- Body of a filament drive on a moving print head.
- Datum: the filament's axis, where it meets the head plate; x along the motor shaft, z up.
- Motor: M3 on a 31 mm square, boss 22 x 2 mm, 5 mm shaft with its axis at y 6.2, z 23. It carries an 11 mm toothed wheel.
- A lever swings on the motor's screw at y -9.3, z 7.5, and presses a 10 mm roller on the filament. The roller's axis is at y -5.6 with the lever at its stop. An M3 screw at x 6.2, z 44 sets its spring.
- A 4.96 mm guide tube rises from the plate to z 18.
- A 4 mm plastic tube brings 1.75 mm filament from above.
- The plate has M3 threads at x -15.5, y 0 and 9.5.
- A cover lies at z 50.5, with an M3 screw at y 11.
- Push on the filament: 24 N working, 44 N at stall.

Motor, tube and lever must all agree within tenths at the nip, so one piece holds them. It is milled from 6061 aluminium in two set-ups, one from each side of the motor's wall. The filament's path and the screw holes in foot, top and front are drilled in a jig, and the piece is then anodised.

A 4 mm wall carries the motor, with a 22.1 mm recess for its boss. Two guide blocks grow from the wall, one below z 16 and one above z 30. The 14 mm between them lets the 11 mm wheel turn with 1.5 mm to spare at each side. The lower guide is reamed to 5 mm and slides over the guide tube. The upper one has a 2 mm bore under an M4 thread, into which the plastic tube screws.

The upper guide's front face, at y -4, stops the lever. The nip then closes to 1.3 mm, so it always grips 1.75 mm filament.

At stall the body is pushed up by 44 N and tips about the foot's edge, 3.5 mm from the screws: 44 x 19 / 3.5 = 240 N, shared by two M3 screws.

The part in build123d (millimetres):

```python
"""Feeder. Sizes and holes of the printer's other pieces stand here too, with their comments; only what the last block calls on shapes this part."""

import math
from typing import NamedTuple
from build123d import *

TRAVEL, OVERRUN = 250, 1  # the stops lie beyond the travel, so that the home switches trip first
X_ENDS = (-TRAVEL / 2 - OVERRUN, TRAVEL / 2 + OVERRUN)
Y_MIDDLE = -10
Y_ENDS = (Y_MIDDLE + X_ENDS[0], Y_MIDDLE + X_ENDS[1])
HALF, WALL, PANE, POST_T = 220, 2, 2, 2
POST_OUT = HALF - WALL - PANE
POST_IN = POST_OUT - POST_T
HANDLE_PITCH = 70
SKIN = 1.5  # floor, top frame, shrouds and head cover
FLOOR_Z = 81
FLOOR_UNDER = FLOOR_Z - SKIN
TOP_Z = 525
FLOOR_SCREW_Z, DECK_SCREW_Z, TOP_SCREW_Z = 69, 432, 515
SIDE_SCREWS = [(150, FLOOR_SCREW_Z), (200, FLOOR_SCREW_Z), (158, DECK_SCREW_Z), (190, DECK_SCREW_Z), (205, TOP_SCREW_Z)]
END_SCREWS = [(200, FLOOR_SCREW_Z), (205, TOP_SCREW_Z)]
HOOD_WALL = 1.8
HOOD_MAGNET, HOOD_MAGNET_AT = (6, 2), (160, 189)  # 4 x 4 N on the top frame, against 3 N from the guide tubes
CORNER_BLOCK_H = 5
ROD = 5
HANGER_HALF = 18
HANGER_BLOCK, HANGER_SCREW_YS = (16, 230, 15), (-80, -27, 27, 80)  # long, to take the spool's moment to the corner
HANGER_HOLE = 5.8  # ISO 273 coarse, as the bent legs stand 0.5 nearer or further apart; the set screws lift each leg against the top of its bore
FACE_SCREWS, CASE_SCREW = [(-176, 513), (-122, 479.5)], (-122, 513)
CORD_D = 6
HARNESS_D, TUBE_D, TUBE_CLIP_X = 8, 4, 204
RAIL_PITCH = 25
BLOCK_L = 45.4
BLOCK_H = 13
BLOCK_HOLES = 20
RAIL_SCREWS = [s * RAIL_PITCH * k for s in (-1, 1) for k in (1.5, 3.5, 5.5)]
STOP_OFFSET = 10
CLINCH_D = 4.2
PRESS = 0.02
MOTOR_HOLES = 31
PILOT = 22
Z_RAIL_Y, Z_RAIL_Z, Z_BLOCK_Z = 153, 249, 350
Z_RAIL_SCREWS = [Z_RAIL_Z + 3 * RAIL_PITCH * k for k in range(-2, 3)]
SCREW_X = 186
HOUSING, HOUSING_EAR, HOUSING_SCREW = (20, 36, 8), 3, 13.5
NUT_HOLES = 16
RISER_H = 14.5
STEEL = 2  # decks and carrier
CARRIER_Z = 335
TRAY_T = 2
TRAY_Y = (-186, 146)
BED_Y = sum(TRAY_Y) / 2
BAR = (14, 322, 8)
BAR_SCREW_X = 152.5
BAR_PITCH = 240
BED_LEAD_X = 120
BED_CLIP_Y = 158
DECK_Z = 421
DECK_IN = 164
Y_RAIL_X = 183
BEAM_Z = DECK_Z + BLOCK_H
BEAM_T = 5
BEAM_TOP = BEAM_Z + BEAM_T
MOTOR_X = 175
FRONT_IDLER_Y = -180
BELT_Z = 445
BELT_PITCH = 2
BELT_BACK = 0.38
BELT_TIP = 0.95
BELT_RUN = 16.5  # its runs from the beam's middle
PULLEY_TEETH = 20
PULLEY_R = PULLEY_TEETH * BELT_PITCH / (2 * math.pi)
IDLER_D = 13
IDLER_TRACK = (1, 8)
SPACER_H = 1.5
IDLER_Z = BELT_Z - sum(IDLER_TRACK) / 2
BEAM_IDLER_X, BEAM_IDLER_Y = MOTOR_X - PULLEY_R - IDLER_D / 2 - BELT_BACK, BELT_RUN + IDLER_D / 2 + BELT_BACK
FRONT_IDLER_X = MOTOR_X - PULLEY_R + IDLER_D / 2 + BELT_TIP
SWITCH_T = 6.4
SWITCH_HOLES = 9.5
SWITCH_PRESSED = 8
PLATE_Z, PLATE = BEAM_TOP + BLOCK_H, (54, 80, 5)
PLATE_TOP = PLATE_Z + PLATE[2]
NOZZLE_Y = 25
SINK_HALF = 14
SINK_H = 29
SINK_SCREWS = [(-8, 0.5), (8, 0.5)]
PATH_D = 2
THROAT_SCREW_Z = 7
HOT_HALF = 10
HOT_H = 11
HOT_BORE_Z = 7
HEATER_Y = -7.7
SENSOR_Y = 5.8
HOT_SCREW_X = -7
FEED_AXIS, FEED_FACE, FEED_WALL, FEEDER_H = (6.2, 23), 13, 4, 50.5
GUIDE_X, GUIDE_Y, GUIDE_GAP, FEEDER_FOOT = -6, (-4, 17), 14, (-19, 5.5)
FEEDER_SCREWS, COVER_SCREW_Y, WIRE_HOLE, WIRE_HOLE_AT = [(-15.5, 0), (-15.5, 9.5)], 11, 8, (-21, -9)  # the cartridge passes its grommet
SPIGOT_D = 5
WHEEL_D, WHEEL_X, WHEEL_SCREW_X = 11, (-9, 4), -5.5
LEVER_X = (3.5, 8.9)
PINCH_Y = -5.6
TENSION_Z = 44
PIVOT = (FEED_AXIS[0] - MOTOR_HOLES / 2, FEED_AXIS[1] - MOTOR_HOLES / 2)
BUSH_D = 5
CLAMP_X = 19.5
CLAMP_H = 12
CLAMP_SCREW_Y = -21.2
HEAD_FAN, FAN_Z = (30, 10, 24, 27.6), 434
FAN, FAN_T, FAN_HOLES, FAN_BORE = HEAD_FAN
SHROUD_HALF = 26.5
SHROUD_SCREW_X = 8
HEAD_COVER = (100, 82)
X_SWITCH_AT = (-30.5, -12.5)
X_STRIKER_AT = (X_ENDS[0] + X_SWITCH_AT[0] - SWITCH_PRESSED - 2, -7)
Y_STOPS = (Y_ENDS[0] - (BLOCK_L + CLINCH_D) / 2, Y_ENDS[1] + (BLOCK_L + CLINCH_D) / 2)
X_STOP = X_ENDS[1] + BLOCK_L / 2 + 2
Z_SWITCH_Y, Z_SWITCH_Z = -55, 407
STRIKER_AT = (-DECK_IN - STEEL - SWITCH_T / 2, Z_SWITCH_Y - 6)
CHAIN_Z = 485
CHAIN_SCREWS = (13, 23)
CHAIN_FIXED_X, CHAIN_HEAD_X = 70, 14  # with the head at the rear left the bend stays 6 off the post
ANCHOR_SCREW_X, ANCHOR_SCREW_Z = 40, 506
ANCHOR_CLIP_X = 114
PITCH = {2: 0.4, 3: 0.5, 4: 0.7, 6: 1}
CLEAR = {2: 2.4, 3: 3.4, 4: 4.5}
UP, DOWN, LEFT, RIGHT, FRONT, BACK = (0, 0, 1), (0, 0, -1), (-1, 0, 0), (1, 0, 0), (0, -1, 0), (0, 1, 0)
SIDES = (-1, 1)


class Bore(NamedTuple):
    """A drilled hole from its mouth. A blind one runs on as a core hole and ends in the drill's point."""
    at: tuple
    along: tuple
    d: float
    depth: float
    tapped: bool = False
    blind: bool = False
    reamed: bool = False

    @property
    def core(self):
        return self.d - PITCH[self.d] if self.tapped else self.d

    @property
    def drilled(self):
        return self.depth + 3 * PITCH[self.d] if self.tapped and self.blind else self.depth


def tap(at, along, d, depth, blind=False):
    return Bore(at, along, d, depth, True, blind)


def drill(bores):
    """Cuts the holes from the part that is being built."""
    cutters = []
    for b in bores:
        cutters.append(Solid.make_cylinder(b.d / 2, b.depth, Plane(b.at, z_dir=b.along)))
        if b.blind:
            end = Plane(b.at, z_dir=b.along).offset(b.drilled)
            cutters[-1] = cutters[-1].fuse(Solid.make_cylinder(b.core / 2, b.drilled, Plane(b.at, z_dir=b.along)), Solid.make_cone(b.core / 2, 0, 0.3 * b.core, end))
    add(cutters, mode=Mode.SUBTRACT)


def block(xs, ys, zs, mode=Mode.ADD):
    """A box between two values on each axis."""
    with Locations((sum(xs) / 2, sum(ys) / 2, sum(zs) / 2)):
        Box(*(abs(b - a) for a, b in (xs, ys, zs)), mode=mode)


def square(a, b=None):
    """The four corners of a hole pattern."""
    return [(sx * a / 2, sy * (b or a) / 2) for sx in SIDES for sy in SIDES]


def clinch(at, along, t=SKIN):
    """The hole for a clinch nut, which sits at its far end."""
    return Bore(at, along, CLINCH_D, t)


def rim_nuts(z, level):
    """For the posts' screws, in the flanges of a pan whose underside lies at level."""
    holes = [clinch((sx * POST_IN, sy * y, h - level), (-sx, 0, 0)) for y, h in SIDE_SCREWS if h == z for sx in SIDES for sy in SIDES]
    return holes + [clinch((sx * x, sy * POST_IN, h - level), (0, -sy, 0)) for x, h in END_SCREWS if h == z for sx in SIDES for sy in SIDES]


HOLES, CLINCHES = {}, {}  # each piece's drilled holes and clinch nuts, in its own coordinates


def post_nuts(hand):
    return [clinch((hand * POST_IN, Z_RAIL_Y, z), (hand, 0, 0), POST_T) for z in Z_RAIL_SCREWS]


CLINCHES["Right post"] = CLINCHES["Display post"] = post_nuts(1)
CLINCHES["Left post"] = post_nuts(-1)
CLINCHES["Floor"] = rim_nuts(FLOOR_SCREW_Z, FLOOR_UNDER) + [clinch((s * SCREW_X, k * HOUSING_SCREW, SKIN), DOWN) for s in SIDES for k in SIDES]
TOP_UNDER = TOP_Z - SKIN
TUBE_CLIP_OFFSET = TUBE_D / 2 + 6
CLINCHES["Top frame"] = (rim_nuts(TOP_SCREW_Z, TOP_UNDER) + [clinch((x, -POST_IN, z - TOP_UNDER), BACK) for x, z in (FACE_SCREWS[0], CASE_SCREW)]
                         + [clinch((s * ANCHOR_SCREW_X, POST_IN - SKIN, ANCHOR_SCREW_Z - TOP_UNDER), BACK) for s in SIDES])
CLIP_REACH = HARNESS_D / 2 + 6
CLINCHES["Chain anchor"] = [clinch((x, z, STEEL), DOWN, STEEL) for x, z in [(CHAIN_FIXED_X + x, CHAIN_Z) for x in CHAIN_SCREWS] + [(ANCHOR_CLIP_X, CHAIN_Z + CLIP_REACH)]]
HOLES["Guide pin"] = [tap((0, 0, 0), UP, 4, 9.5, blind=True)]
HOLES["Handle"] = [tap((s * HANDLE_PITCH / 2, 0, 0), UP, 3, 7, blind=True) for s in SIDES]
HOLES["Hood"] = [Bore((x, y, HOOD_WALL), DOWN, HOOD_MAGNET[0] + 0.1, HOOD_WALL) for x, y in square(*[2 * v for v in HOOD_MAGNET_AT])]
HOLES["Corner block"] = [tap((0, 0, 0), UP, 3, CORNER_BLOCK_H)]
HOLES["Hanger block"] = ([Bore((0, s * HANGER_HALF, (ROD - HANGER_HOLE) / 2), LEFT, HANGER_HOLE, HANGER_BLOCK[0]) for s in SIDES] + [tap((0, y, 0), LEFT, 3, 8, blind=True) for y in HANGER_SCREW_YS]
                         + [tap((-HANGER_BLOCK[0] / 2, s * HANGER_HALF, -HANGER_BLOCK[2] / 2), UP, 4, HANGER_BLOCK[2] / 2 - 1.4) for s in SIDES]
                         + [tap((TUBE_CLIP_X - POST_IN + SKIN, TUBE_CLIP_OFFSET, HANGER_BLOCK[2] / 2), DOWN, 3, 6, blind=True)])
HOLES["Bearing housing"] = [Bore((0, s * HOUSING_SCREW, HOUSING_EAR), DOWN, CLEAR[3], HOUSING_EAR) for s in SIDES] + [Bore((0, 0, HOUSING[2]), DOWN, 13, HOUSING[2])]
NUT_SCREWS = [(NUT_HOLES / 2 * math.cos(a), NUT_HOLES / 2 * math.sin(a)) for a in (math.radians(45 + 90 * k) for k in range(4))]
HOLES["Nut riser"] = [tap((x, y, RISER_H), DOWN, 3, RISER_H) for x, y in NUT_SCREWS]
CARRIER_UNDER = CARRIER_Z - STEEL
BED_CLIP_AT = (BED_LEAD_X - CORD_D / 2 - 6, BED_CLIP_Y)
HOLES["Carrier"] = [Bore((s * SCREW_X + x, y, STEEL), DOWN, 3.6, STEEL) for s in SIDES for x, y in NUT_SCREWS] + [Bore((*STRIKER_AT, STEEL), DOWN, CLEAR[4], STEEL)]
CLINCHES["Carrier"] = [clinch((*BED_CLIP_AT, STEEL), DOWN, STEEL)]
BRACKET_Z = CARRIER_UNDER - STEEL
HOLES["Block bracket"] = [Bore((0, y, Z_BLOCK_Z + z - BRACKET_Z), LEFT, CLEAR[3], STEEL) for y, z in square(BLOCK_HOLES)]
BAR_SCREWS = [(sx * BAR_SCREW_X, BED_Y + sy * BAR_PITCH / 2) for sx in SIDES for sy in SIDES]
HOLES["Tray"] = CLINCHES["Tray"] = [clinch((x, y, TRAY_T), DOWN, TRAY_T) for x, y in BAR_SCREWS]
HOLES["Glass bar"] = [Bore((0, s * BAR_PITCH / 2, BAR[2]), DOWN, CLEAR[3], BAR[2]) for s in SIDES]
DECK_UNDER = DECK_Z - STEEL


def deck_nuts(hand):
    holes = [clinch((hand * Y_RAIL_X, Y_MIDDLE + y, STEEL), DOWN, STEEL) for y in RAIL_SCREWS]
    return holes + [clinch((hand * POST_IN, s * y, z - DECK_UNDER), (-hand, 0, 0), STEEL) for y, z in SIDE_SCREWS if z == DECK_SCREW_Z for s in SIDES]


def deck_holes(hand):
    holes = [Bore((hand * FRONT_IDLER_X, FRONT_IDLER_Y, STEEL), DOWN, CLEAR[3], STEEL)] + [Bore((hand * (Y_RAIL_X - STOP_OFFSET), y, STEEL), DOWN, CLINCH_D, STEEL) for y in Y_STOPS]
    if hand < 0:
        holes += [Bore((-DECK_IN, Z_SWITCH_Y + s * SWITCH_HOLES / 2, Z_SWITCH_Z - DECK_UNDER), LEFT, CLEAR[2], STEEL) for s in SIDES]
    return holes


HOLES["Right deck"], HOLES["Left deck"] = deck_holes(1), deck_holes(-1)
CLINCHES["Right deck"], CLINCHES["Left deck"] = deck_nuts(1), deck_nuts(-1)
BEAM_IDLERS = square(2 * BEAM_IDLER_X, 2 * BEAM_IDLER_Y)
BEAM_SCREWS = [(s * Y_RAIL_X + x, y) for s in SIDES for x, y in square(BLOCK_HOLES)]
HOLES["Beam"] = ([tap((x, y, BEAM_T), DOWN, 3, BEAM_T) for x, y in [(x, 0) for x in RAIL_SCREWS] + BEAM_IDLERS] + [Bore((x, y, BEAM_T), DOWN, CLEAR[3], BEAM_T) for x, y in BEAM_SCREWS]
                 + [Bore((x, y, BEAM_T), DOWN, 4 - PRESS, BEAM_T, reamed=True) for x, y in [(s * X_STOP, STOP_OFFSET) for s in SIDES] + [X_STRIKER_AT]])
IDLER_POST_H = IDLER_Z - SPACER_H - DECK_Z
HOLES["Idler post"] = [tap((0, 0, IDLER_POST_H), DOWN, 3, 6, blind=True), tap((0, 0, 0), UP, 3, 7, blind=True)]


def on_modules(points):
    """Points of the front module and their twins on the rear one, from the head's middle."""
    return [(s * x, s * (y - NOZZLE_Y)) for s in (1, -1) for x, y in points]


CLAMP_SCREWS = [(s * CLAMP_X, CLAMP_SCREW_Y) for s in SIDES]
PLATE_SCREWS, PLATE_SINK = square(BLOCK_HOLES) + on_modules(SINK_SCREWS), 2
HOLES["Head plate"] = ([Bore((x, y, PLATE[2]), DOWN, d, PLATE[2]) for points, d in ((PLATE_SCREWS, CLEAR[3]), (on_modules([WIRE_HOLE_AT]), WIRE_HOLE)) for x, y in points]
                       + [Bore((x, y, PLATE[2]), DOWN, SPIGOT_D, PLATE[2], reamed=True) for x, y in on_modules([(0, 0)])]
                       + [tap((X_SWITCH_AT[0], X_SWITCH_AT[1] + s * SWITCH_HOLES / 2, PLATE[2]), DOWN, 2, PLATE[2]) for s in SIDES]
                       + [tap((x, y, PLATE[2]), DOWN, 3, PLATE[2]) for x, y in on_modules(FEEDER_SCREWS) + CLAMP_SCREWS]
                       + [tap((k * SHROUD_SCREW_X, s * PLATE[1] / 2, PLATE[2] / 2), (0, -s, 0), 3, 6, blind=True) for s in SIDES for k in SIDES])
HOLES["Belt clamp"] = [Bore((0, CLAMP_SCREW_Y, 0), DOWN, 3.2, CLAMP_H)]
HOLES["Heat sink"] = ([Bore((0, 0, -SINK_H), UP, SPIGOT_D, SINK_H, reamed=True), tap((SINK_HALF, 0, THROAT_SCREW_Z - SINK_H), LEFT, 4, SINK_HALF - 2)]
                      + [tap((x, y, 0), DOWN, 3, 6, blind=True) for x, y in SINK_SCREWS])
HOLES["Heater block"] = [tap((0, 0, HOT_H), DOWN, 6, HOT_H), Bore((-HOT_HALF, HEATER_Y, HOT_BORE_Z), RIGHT, 6, 2 * HOT_HALF, reamed=True), Bore((-HOT_HALF, SENSOR_Y, HOT_BORE_Z), RIGHT, 3.1, 2 * HOT_HALF),
                         tap((HOT_SCREW_X, HEATER_Y, 0), UP, 3, 4.8), tap((HOT_SCREW_X, SENSOR_Y, 0), UP, 3, 6.7)]
FEED_PLATE_X = FEED_FACE - FEED_WALL
FEED_PLATE_Y = (FEED_AXIS[0] - 21, FEED_AXIS[0] + 21)
GUIDE_ZS = ((0, FEED_AXIS[1] - GUIDE_GAP / 2), (FEED_AXIS[1] + GUIDE_GAP / 2, FEEDER_H))
FEED_SCREWS = [(FEED_AXIS[0] + y, FEED_AXIS[1] + z) for y, z in square(MOTOR_HOLES)]  # the first is the lever's pivot
TENSION_X, TUBE_SEAT = sum(LEVER_X) / 2, 8  # the PTFE tube screws into an M4 thread
HOLES["Feeder"] = ([Bore((FEED_PLATE_X, y, z), RIGHT, CLEAR[3], FEED_WALL) for y, z in FEED_SCREWS] + [Bore((FEED_PLATE_X, *FEED_AXIS), RIGHT, 10, FEED_WALL)]
                   + [Bore((0, 0, 0), UP, SPIGOT_D, GUIDE_ZS[0][1], reamed=True), Bore((0, 0, FEEDER_H), DOWN, PATH_D, FEEDER_H - GUIDE_ZS[1][0]), tap((0, 0, FEEDER_H), DOWN, TUBE_D, TUBE_SEAT, blind=True)]
                   + [Bore((x, y, 0), UP, CLEAR[3], FEEDER_FOOT[1]) for x, y in FEEDER_SCREWS]
                   + [tap((0, COVER_SCREW_Y, FEEDER_H), DOWN, 3, 6, blind=True), tap((TENSION_X, GUIDE_Y[0], TENSION_Z), BACK, 3, 8, blind=True)])
FEEDER_PILOT, FEEDER_SINKS = Bore((FEED_FACE, *FEED_AXIS), LEFT, PILOT + 0.1, 2.2), [Bore((FEED_PLATE_X, y, z), RIGHT, 6, PLATE_SINK) for y, z in FEED_SCREWS[1:]]
LEVER_BACK, LEVER_T = GUIDE_Y[0] - 5, LEVER_X[1] - LEVER_X[0]
HOLES["Lever"] = [Bore((*PIVOT, LEVER_T), DOWN, BUSH_D, LEVER_T, reamed=True), tap((PINCH_Y, FEED_AXIS[1], LEVER_T), DOWN, 3, LEVER_T), Bore((LEVER_BACK, TENSION_Z, LEVER_T / 2), RIGHT, 3.6, 5)]
HOLES["Feed wheel"] = [tap((0, WHEEL_D / 2, WHEEL_X[1] - WHEEL_SCREW_X), FRONT, 3, 3.6)]
CLINCHES["Shroud"] = [clinch((x, y, SKIN), DOWN) for x, y in square(FAN_HOLES)]
HOLES["Shroud"] = [Bore((SHROUD_HALF, PLATE_Z - SINK_H + THROAT_SCREW_Z - FAN_Z, NOZZLE_Y - PLATE[1] / 2), LEFT, 4, SKIN)]  # for the key that levels the nozzle
COVER_Z = PLATE_TOP + FEEDER_H
CLINCHES["Head cover"] = [clinch((CHAIN_HEAD_X + x, HEAD_COVER[1] / 2, CHAIN_Z - COVER_Z), FRONT) for x in CHAIN_SCREWS]

with BuildPart() as feeder:
    block((FEED_PLATE_X, FEED_FACE), FEED_PLATE_Y, (0, FEEDER_H))
    for zs in GUIDE_ZS:
        block((GUIDE_X, FEED_PLATE_X), GUIDE_Y, zs)
    block((FEEDER_FOOT[0], GUIDE_X), GUIDE_Y, (0, FEEDER_FOOT[1]))
    for bore in HOLES["Feeder"] + FEEDER_SINKS + [FEEDER_PILOT]:
        drill([bore])

result = feeder.part
```
